Each small gearbox has to show its type, ratio and serial number for as long as it runs, so that a fitter can order the right replacement. The label goes on a flat, painted pad on top of the aluminium housing, with 18 x 24 mm free. The pad lies 4.5 mm below a face that may be bolted to a machine, and nothing may stand above that face. The case gets warm, and oil and splashes reach it. 50,000 a year.

A printed paper label would not last in oil, so this is a metal plate. Half-hard aluminium strip, 1050-H14, is cheap, blanks cleanly and doesn't rust.

It measures 15 x 22 mm, which leaves 1.5 mm of pad along each long side for placing it by hand. At 0.46 mm thick it stays far below the mounting face. The corners have a 1.5 mm radius, so they don't catch or lift. There are no holes: the plate is glued, and the oil-filled housing is not drilled for it.

A blank plate would tell the fitter nothing, so type, ratio and serial number are dot-peened into it, about 0.1 mm deep, before it is glued on: three lines of 2.5 mm characters with 1.5 mm between them take 10.5 mm of the 15 mm width. The marks are in the metal itself, so oil doesn't wash them off. The serial number differs on every plate, so the model shows the plate before marking.

The model, in build123d:

```python
"""Rating plate."""

from build123d import *

PLATE_W = 15
PLATE_L = 22
PLATE_T = 0.46
PLATE_R = 1.5

# Type, ratio and serial number are dot-peened into the top, 0.1 deep, before gluing
with BuildPart() as plate:
    with BuildSketch():
        RectangleRounded(PLATE_W, PLATE_L, PLATE_R)
    extrude(amount=PLATE_T)

result = plate.part
```
